An 8 kW radiant heater and the switch box at its side share one open rear, 508 mm wide and 872 mm high, which needs a removable cover. From the lower left corner, seen with the heater at the left and the box at the right, M3 threads stand in three columns at 10, 370 and 498 mm, each at heights of 31, 301, 571 and 841 mm. The heater fills the left 380 mm, with a wiring space 69 mm deep behind its elements that must not trap heat; the box must stay cool. The supply cord enters the box through an M25 gland, 460 mm across and 164 mm up. Fitters handle the cover bare-handed. Annual need: 300.

One flat sheet over both openings gives access to all the wiring with twelve screws. Nothing pulls on it but the cord, so 1 mm stainless 304 is enough, at about 3.5 kg. It is laser cut to 506 × 870 mm, 1 mm inside the outline all round, and so has no edge that stands proud.

Two rows of five slots near the bottom and two near the top, each slot 45 × 4 mm, let air rise through the wiring space. That is about 18 cm² in and 18 cm² out. They lie behind the heater only, so its draught doesn't pass through the switch box.

The gland has a 25.3 mm hole on the box's side, where the cord stays cool. The cut edges are broken by 0.3 mm and brushed for the fitter's hands.

The part in FreeCAD (millimetres):

```python
"""Heater back. x runs from the heater toward the box, y out to the rear, z up.

The brief's lower left corner lies at x = -190, z = 276, and the sheet lies on the openings' rim at y = 470.
The cut edges are drawn square; their 0.3 break is made after cutting.
"""

import FreeCAD as App
import Part
from FreeCAD import Vector

THIN = 1
CLEAR = {3: 3.4, 4: 4.5, 5: 5.5, 6: 6.6, 8: 8.4}
HEAT_HALF = 190
HEAT_Y = (340, 470)
HEAT_Z = (276, 1148)
CORD_X = 270
CORD_Z = 440
BOX_PLAN = [(254, HEAT_Y[0]), (318, 372), (318, HEAT_Y[1])]


def spots(xs, y, zs):
    """A pattern of places."""
    return [Vector(x, y, z) for x in xs for z in zs]


def row(middle, pitch, count):
    return [middle + pitch * (k - (count - 1) / 2) for k in range(count)]


def plate(x, y, z, r):
    """A plate over the spans x, y and z, with its corners rounded across y."""
    box = Part.makeBox(x[1] - x[0], y[1] - y[0], z[1] - z[0], Vector(x[0], y[0], z[0]))
    corners = [e for e in box.Edges if e.BoundBox.YLength > (y[1] - y[0]) / 2]
    return box.makeFillet(r, corners)


def inset(span, by):
    return (span[0] + by, span[1] - by)


def holes(places, d, depth=12):
    return [Part.makeCylinder(d / 2, depth, p, Vector(0, -1, 0)) for p in places]


def slots(places, long, wide, depth=6):
    r = wide / 2
    half = long / 2 - r
    a, b = Vector(-half, 0, -r), Vector(half, 0, -r)
    c, d = Vector(half, 0, r), Vector(-half, 0, r)
    outline = Part.Wire([
        Part.LineSegment(a, b).toShape(),
        Part.Arc(b, Vector(half + r, 0, 0), c).toShape(),
        Part.LineSegment(c, d).toShape(),
        Part.Arc(d, Vector(-half - r, 0, 0), a).toShape(),
    ])
    slot = Part.Face(outline).extrude(Vector(0, -depth, 0))
    return [slot.translated(p) for p in places]


HEAT_BACK_SCREWS = spots((-HEAT_HALF + 10, HEAT_HALF - 10, BOX_PLAN[2][0] - 10), HEAT_Y[1] + THIN, row(712, 270, 4))
HEAT_GLAND = Vector(CORD_X, HEAT_Y[1] + THIN, CORD_Z)  # into the cool switch box

back = plate((-HEAT_HALF + 1, BOX_PLAN[2][0] - 1), (HEAT_Y[1], HEAT_Y[1] + THIN), inset(HEAT_Z, 1), 3)
back = back.cut(holes(HEAT_BACK_SCREWS, CLEAR[3]))
back = back.cut(holes([HEAT_GLAND], 25.3))
back = back.cut(slots(spots(row(0, 60, 5), HEAT_Y[1] + THIN, (310, 325, 1099, 1114)), 45, 4))  # vents

result = back
Part.show(result)
```
